A blast chiller's inner box needs a lid over the food space. The box is welded first, then slid into an outer shell and surrounded by foam.

From the floor under the middle of the chamber's front (x right, y rearward, z up, mm):

- Ceiling surface at z = 1,164.
- Side walls have inner faces at x = ±312, the rear wall at y = 644. All are 0.8 mm stainless and end at z = 1,179.
- Walls and ceiling start at y = 16. A 2 mm plastic strip lies flat under the ceiling's front edge, up to y = 24.
- The warm steel front frame stands just ahead, at y = 0 to 1; no metal may bridge to it.
- Foam fills the space above, up to z = 1,230. A plug supports the chamber while it is poured.
- Cold, wet air and daily washing with cleaners.
- Welding is possible from outside only.
- Yearly need: 1,500.

The seams must be reached from outside, so the ceiling's edges turn upward, away from the food. I fold 15 mm flanges along both sides and the rear. They lie inside the walls and end level with them at z = 1,179, so the two thin edges can be fused together along an open line.

Sheet 0.8 mm thick in stainless 304 matches the walls, which makes the weld even, and it stands up to the cleaners. It needs no ribs, since the plug holds it during the pour and the foam holds it afterwards.

The front edge stays flat and unflanged at y = 16. The plastic strip can lie against it over 8 mm, and about 15 mm of space remains to the warm frame.

The side flanges stop 2 mm short of the rear, and the rear flange 2 mm short of each side, so the bends don't meet in the corners. The piece is laser cut and takes three bends. The welded liner is passivated.

Folding and welding alone don't make the ceiling tight. The reliefs leave a hole about 2 mm square in each rear corner, open to the foam, and the gap between flange and wall is open to the food space for 15 mm, up to the weld. So I have both closed from inside. Before the pour, all three seams and both corners of the rinsed and dried liner are taped, to keep the foam out. Once plug and tape are out and the plastic strip is in, the clean, dry seams get a bead of food-grade silicone, along both sides from the strip at y = 24 to the rear, along the rear wall, and pressed into both corners. The bead reaches 5 mm in along the ceiling, which is 3 mm past the holes, but only 2 mm down the walls: the uprights of the tray racks stand against the side walls up to z = 1,161, and 1 mm stays free above them.

CAD program (CadQuery, mm):

```python
"""Liner ceiling."""

import cadquery as cq

SKIN = 0.8
RELIEF = 2  # the corner holes it leaves are taped for the pour, then sealed with silicone
OPEN_X = 310
OPEN_TOP = 1162
BREAKER_T = 2
LINER_X, LINER_FRONT, LINER_BACK = OPEN_X + BREAKER_T, 16, 644
CEILING = OPEN_TOP + BREAKER_T
CEILING_FLANGE = 15


def block(half_x, back, bottom):
    """Block from the liner's front to the back, one flange height tall."""
    return (
        cq.Workplane("XY", origin=(0, LINER_FRONT, bottom))
        .box(2 * half_x, back - LINER_FRONT, CEILING_FLANGE, centered=(True, False, False))
    )


# ceiling sheet with its two side flanges
side_bends = "|Y and <Z"
sides = (
    block(LINER_X, LINER_BACK - RELIEF, CEILING)
    .edges(side_bends).fillet(2 * SKIN)
    .cut(
        block(LINER_X - SKIN, LINER_BACK - RELIEF, CEILING + SKIN)
        .edges(side_bends).fillet(SKIN)
    )
)

# ceiling sheet with its back flange
back_bend = "|X and >Y and <Z"
back = (
    block(LINER_X - RELIEF, LINER_BACK, CEILING)
    .edges(back_bend).fillet(2 * SKIN)
    .cut(
        block(LINER_X - RELIEF, LINER_BACK - SKIN, CEILING + SKIN)
        .edges(back_bend).fillet(SKIN)
    )
)

result = sides.union(back)
```
